Two of these shafts sit side by side in the hand of a robot's wrist. Each joins a bevel gear at its inner end to a spur gear at its outer end. At two per robot, 6,000 are needed a year.

Distances are from the crossing point of the bevel axes.
- Mating bevel gear: module 2.5, 18 teeth, 1:1 at 90°, tooth face 9 mm.
- Two ball bearings 17 × 35 × 10, from 31 to 41 and 72 to 82, with a loose spacer between their inner rings.
- Spur gear: 17 mm bore, from 82 to 98, with two opposite keyways 5 wide.
- Behind it a thin nut M16 × 1.5, 8 high.
- A cover closes the space at 108.8.
- Torque 27.5 N m peak, reversing, at about 1,900 rpm, in grease.

Torque passes between small bevel teeth and a spur gear that must come off for assembly. So the bevel teeth are cut on the shaft, and the spur gear is keyed.

The stack decides the shape. Bearings, spacer and spur gear all go on from the outer end over one 17.01 mm diameter, against a 22 mm shoulder behind the teeth. One nut clamps them. The M16 thread is smaller than the seat, so the bearings pass it. A 13.5 mm relief ends the thread, and the shaft stops at 107 mm, inside the cover.

Two keys share the torque: 27.5 / (2 × 0.0085) = 1,600 N each. On 9 mm of straight flank, 2 mm high in the gear, that is 90 MPa. A single key would bear 180.

The material is 16MnCr5, turned, with teeth and keyseats milled. Teeth and bearing seats are case-hardened and the seats ground. The keyed and threaded end stays soft, so its thread and notched corners do not turn brittle.

The model, in FreeCAD:

```python
"""Bevel cross shaft."""

import math

import FreeCAD as App
import Part
from FreeCAD import Vector


def polar(r, angle):
    return r * math.cos(math.radians(angle)), r * math.sin(math.radians(angle))


def spaced(count, first=0):
    return tuple(first + 360 * k / count for k in range(count))


def both(half):
    """An outline from its half on the +v side."""
    return [*half, *[(u, -v) for u, v in reversed(half)]]


def stepped(start, *steps):
    """A profile from its first level and (diameter, end level) of each step."""
    levels = [start, *(end for _, end in steps)]
    return [(d, z) for (d, end), begin in zip(steps, levels) for z in (begin, end)]


LEAD_IN = 0.5
PRESSURE_ANGLE = 20
BACKLASH = 0.02
Z = Vector(0, 0, 1)
SMALL_BEVEL = (2.5, 18, 9)  # module, count, face of a mitre pair; levels run from the apex
BEVEL_ROOT = ((1.15, 0.74), (1.26, 0.3))  # the rounded root: modules deep, share of the gap's width
GAP_RUN = (0.55, 1.1)  # a tooth gap runs between these shares of the cone distance
CROSS_SHAFT = stepped(26.5, (22, 31), (17.01, 97), (13.5, 100), (16, 107))
CROSS_KEY = (17, 5)  # shaft, width
CROSS_KEY_AT = 89.2
CROSS_KEY_LENGTH = 14
CROSS_KEY_FLOOR = 5.5
CROSS_KEY_ANGLES = (0, 180)


def spin(points):
    """Revolves a closed profile in the XZ plane."""
    face = Part.Face(Part.makePolygon([*points, points[0]]))
    return face.revolve(Vector(0, 0, 0), Z, 360)


def chamfered(profile, size=LEAD_IN):
    """A closed profile, outside rising first, with its square outer corners broken."""
    points = [Vector(d / 2, 0, z) for d, z in profile]
    out = []
    for before, p, after in zip([points[-1], *points], points, [*points[1:], points[0]]):
        a, b = p - before, after - p
        if p.x and a.cross(b).y < 0 and abs(a.dot(b)) < 1e-9 and min(a.Length, b.Length) > 2 * size:
            out += [p - a * (size / a.Length), p + b * (size / b.Length)]
        else:
            out.append(p)
    return out


def section(outside):
    """The closed profile of a solid turned piece."""
    return chamfered([*outside, (0, outside[-1][1]), (0, outside[0][1])])


def half_tooth(module, count, r, thinner):
    """Half the angle, in degrees, of an involute tooth at radius r."""
    angle, pitch = math.radians(PRESSURE_ANGLE), module * count / 2
    roll = math.acos(min(pitch * math.cos(angle) / r, 1))
    return math.degrees((math.pi / 2 - thinner) * module / (2 * pitch) + math.tan(angle) - angle - math.tan(roll) + roll)


def on_cone(bevel, height, share=1, across=0):
    """A point of a mitre gear: height over the pitch cone at the heel, drawn toward the apex to share."""
    module, count, _ = bevel
    pitch = module * count / 2
    return Vector(pitch + height / math.sqrt(2), across, pitch - height / math.sqrt(2)) * share


def toe_share(bevel):
    module, count, face = bevel
    return 1 - face / (module * count / math.sqrt(2))


def bevel_blank(bevel, shank):
    """The turned shape of a mitre gear with its shank."""
    module = bevel[0]
    toe, heel = on_cone(bevel, module, toe_share(bevel)), on_cone(bevel, module)
    head = [(round(2 * p.x, 2), round(p.z, 2)) for p in (toe, heel, on_cone(bevel, -1.5 * module))]
    return [*head, (head[-1][0], shank[0][1]), *shank]


def bevel_gap(bevel):
    """The corners of one tooth gap at the heel, on +x."""
    m, count = bevel[0], bevel[1] * math.sqrt(2)
    pitch = m * count / 2
    flank = [polar(r, 180 / count - half_tooth(m, count, r, BACKLASH)) for r in (pitch + h * m for h in (1.3, 0.6, 0, -0.5, -0.85))]
    flank += [(pitch - depth * m, share * flank[-1][1]) for depth, share in BEVEL_ROOT]
    return [on_cone(bevel, u - pitch, 1, v) for u, v in both(flank)]


def cut_bevel(shape, bevel, first_gap):
    corners = bevel_gap(bevel)
    ends = [Part.makePolygon([p * share for p in [*corners, corners[0]]]) for share in GAP_RUN]
    gap = Part.makeLoft(ends, True, True)
    return shape.cut([gap.rotated(Vector(0, 0, 0), Z, a) for a in spaced(bevel[1], first_gap)])


def key_slot():
    """The keyway cutter on +x, with round ends."""
    shaft, width = CROSS_KEY
    x, r = CROSS_KEY_FLOOR, width / 2
    low = CROSS_KEY_AT - CROSS_KEY_LENGTH / 2 + r
    high = CROSS_KEY_AT + CROSS_KEY_LENGTH / 2 - r
    wire = Part.Wire([
        Part.LineSegment(Vector(x, r, low), Vector(x, r, high)).toShape(),
        Part.Arc(Vector(x, r, high), Vector(x, 0, high + r), Vector(x, -r, high)).toShape(),
        Part.LineSegment(Vector(x, -r, high), Vector(x, -r, low)).toShape(),
        Part.Arc(Vector(x, -r, low), Vector(x, 0, low - r), Vector(x, r, low)).toShape(),
    ])
    return Part.Face(wire).extrude(Vector(shaft - x, 0, 0))


p = spin(section(bevel_blank(SMALL_BEVEL, CROSS_SHAFT)))
p = cut_bevel(p, SMALL_BEVEL, 0)
for angle in CROSS_KEY_ANGLES:
    p = p.cut(key_slot().rotated(Vector(0, 0, 0), Z, angle))

result = p
Part.show(result)
```
